The main shaft of a circuit breaker is held closed by a latch that catches a roller. The arm to be designed carries that roller, and on its other side moves the position indicator.

Requirements, seen from the side, with angles from the shaft's dimple for an M6 set screw:

- Shaft: splines of module 1, 28 teeth, 20 degrees, 30 mm over the tips; the dimple is centred on a tooth.
- Roller: on a 10 mm stud, 50 mm from the shaft's axis, 68 degrees clockwise.
- Indicator rod: on a 6 mm stud, 28 mm from the axis, 88 degrees anticlockwise; slight load.
- Worst load: the latch's blow of 300 N m on the shaft, 6 kN at the roller.
- Both studs stand out sideways and must not work loose in 10,000 operations.
- Dry indoor air. 2,000 a year.

Everything lies in one plane, so a flat plate will do. I laser-cut it from 12 mm C45; mild steel would be softer under the blows on the spline flanks.

The hub is 40 mm in diameter with a broached bore. About 1.7 mm of tooth height over 12 mm carries the blow: 300 N m on 28 teeth at 14 mm radius gives nearly 40 MPa if all carry, and 50 MPa if three quarters do.

Straight flanks run from the hub to an eye of 22 mm round the roller's stud, so the arm is widest where it bends most. The indicator's eye needs only 14 mm. Both holes are reamed in a jig, and the full 12 mm of plate gives the roller's stud a long press fit.

An M6 thread through the hub takes the set screw, which stands in the dimple and carries no torque. The arm is zinc-plated.

The part in CadQuery (millimetres):

```python
"""Shaft arm."""

import math
import cadquery as cq


def polar(radius, angle, centre=(0, 0)):
    return (centre[0] + radius * math.cos(math.radians(angle)), centre[1] + radius * math.sin(math.radians(angle)))


PLATE = 12
SPLINE_MODULE = 1
SPLINE_TEETH = 28
SPLINE_BORE = 26.5
SPLINE_ROOM = 0.2
HUB_SCREW_M = 6
HUB_SCREW_ANGLE = 90
PIN_D = 10
HUB_R = 20
EYE_R = 11
CRANK_R = 28
ARM_R, ARM_ANGLE, TAIL_ANGLE = 50, 22, 178
PRESSURE_ANGLE = 20
FLAG_EYE_R = 7
ROD_STUD_D = 6


def gear_outline(teeth, module, room=0):
    """Involute teeth, the first on +x. room: what a splined hole has more at roots and tips."""
    pitch = module * teeth / 2
    base, root, tip = pitch * math.cos(math.radians(PRESSURE_ANGLE)), pitch - 1.25 * module + room, pitch + module - 0.02 + room

    def half_tooth(radius):
        here, there = math.acos(min(base / radius, 1)), math.radians(PRESSURE_ANGLE)
        return 90 / teeth + math.degrees(math.tan(there) - there - math.tan(here) + here)

    def flank(k, way):
        return [polar(radius, k * 360 / teeth + way * half_tooth(radius)) for radius in (root + 0.25 * module, pitch, tip)]

    outline = cq.Workplane("XY").moveTo(*flank(0, -1)[0])
    for k in range(teeth):
        rising, falling, following = flank(k, -1), flank(k, 1), flank((k + 1) % teeth, -1)
        outline = (
            outline.threePointArc(rising[1], rising[2])
            .lineTo(*falling[2])
            .threePointArc(falling[1], falling[0])
            .threePointArc(polar(root, (k + 0.5) * 360 / teeth), following[0])
        )
    return outline.close()


arm, tail = polar(ARM_R, ARM_ANGLE), polar(CRANK_R, TAIL_ANGLE)

# Where the straight sides touch the hub and the eyes, either side of each arm
arm_lean = math.degrees(math.acos((HUB_R - EYE_R) / ARM_R))
tail_lean = math.degrees(math.acos((HUB_R - FLAG_EYE_R) / CRANK_R))
arm_from, arm_to = ARM_ANGLE - arm_lean, ARM_ANGLE + arm_lean
tail_from, tail_to = TAIL_ANGLE - tail_lean, TAIL_ANGLE + tail_lean

blank = (
    cq.Workplane("XY")
    .moveTo(*polar(HUB_R, arm_from))
    .lineTo(*polar(EYE_R, arm_from, arm))
    .threePointArc(polar(EYE_R, ARM_ANGLE, arm), polar(EYE_R, arm_to, arm))
    .lineTo(*polar(HUB_R, arm_to))
    .threePointArc(polar(HUB_R, (arm_to + tail_from) / 2), polar(HUB_R, tail_from))
    .lineTo(*polar(FLAG_EYE_R, tail_from, tail))
    .threePointArc(polar(FLAG_EYE_R, TAIL_ANGLE, tail), polar(FLAG_EYE_R, tail_to, tail))
    .lineTo(*polar(HUB_R, tail_to))
    .threePointArc(polar(HUB_R, (tail_to + arm_from + 360) / 2), polar(HUB_R, arm_from))
    .close()
    .pushPoints([arm]).circle(PIN_D / 2)
    .pushPoints([tail]).circle(ROD_STUD_D / 2)
    .extrude(PLATE)
)

# A hub for the main shaft: broached, and tapped for its set screw
spline_bore = cq.Workplane("XY").circle(SPLINE_BORE / 2).extrude(PLATE)
spline_teeth = gear_outline(SPLINE_TEETH, SPLINE_MODULE, SPLINE_ROOM).extrude(PLATE)
hub_screw = (
    cq.Workplane(cq.Plane(origin=(0, 0, PLATE / 2), xDir=(0, 0, 1), normal=(*polar(1, HUB_SCREW_ANGLE), 0)))
    .circle(HUB_SCREW_M / 2)
    .extrude(2 * HUB_R)
)

result = blank.cut(spline_bore).cut(spline_teeth).cut(hub_screw)
```
